Design the layer between a quadcopter's battery and its top plate. It must keep the battery from sliding and from resting on screw heads.

- The plate is 42 mm wide, narrowing to 37 mm within 14.5 mm of the quadcopter's centre, where a 20 mm strap passes round plate and battery. Fore and aft it tapers from 42 mm wide at 44 mm from that centre to 34 mm at 49 mm.
- Screw heads 5.7 mm across and 1.65 mm high stand at (±48.5, ±12.5) mm from the centre, x along the plate.
- The battery weighs up to 0.85 kg and presses with 55 N at full thrust.
- It should go on by hand in seconds, as the last piece of the body.
- 3,000 a year.

Grip and a soft seat call for rubber, and a self-adhesive sheet goes on without further work. The sheet is 2 mm thick, so the battery rides 0.35 mm above the 1.65 mm screw heads. The load hardly changes that: 55 N over some 2,800 mm² is 0.02 MPa.

The pad is 96 mm long and 42 mm wide, the full width of the plate. Its four corners are notched round the screw heads, with at least 0.6 mm of room, so the screws can be undone with the pad in place. At the middle it narrows to 35 mm for the strap.

Two long openings run along the sides and two pointed ones lie on the centre line. A steel-rule die cuts them together with the outline in one stroke, so they add no work.

CAD program (CadQuery, mm):

```python
"""Battery pad. Self-adhesive rubber; the fine grain comes with the sheet"""

import cadquery as cq

PAD_T = 2
PAD_EDGE = [(48, 8.5), (45, 10.5), (45, 14.5), (48, 17), (43.5, 21), (17.5, 21), (14, 17.5)]
PAD_SLOT = [(17, 7.5), (21, 10.5), (42, 10.5), (38, 14.7), (20, 14.7), (16, 11.7)]
PAD_EYE_X, PAD_EYE_L, PAD_EYE_W, PAD_R = 31.5, 26, 5, 0.8


def both_sides(half):
    """A closed outline from its left half."""
    return half + [(x, -y) for x, y in reversed(half)]


def four_ways(quarter):
    """A closed outline from its front left quarter."""
    return both_sides(quarter + [(-x, y) for x, y in reversed(quarter)])


def pointed(length, width, point):
    """A slot with pointed ends, about the origin."""
    end, side = length / 2, width / 2
    return [(end, 0), (end - point, side), (point - end, side), (-end, 0), (point - end, -side), (end - point, -side)]


def pad_slots():
    long_slot, eye = PAD_SLOT + [(-x, y) for x, y in reversed(PAD_SLOT)], pointed(PAD_EYE_L, PAD_EYE_W, PAD_EYE_W * 0.7)
    return [slot for side in (1, -1) for slot in ([(x, side * y) for x, y in long_slot], [(x + side * PAD_EYE_X, y) for x, y in eye])]


pad = cq.Workplane("XY").polyline(four_ways(PAD_EDGE)).close()
for slot in pad_slots():
    pad = pad.polyline(slot).close()
pad = pad.extrude(PAD_T).edges("|Z").fillet(PAD_R)

result = pad
```
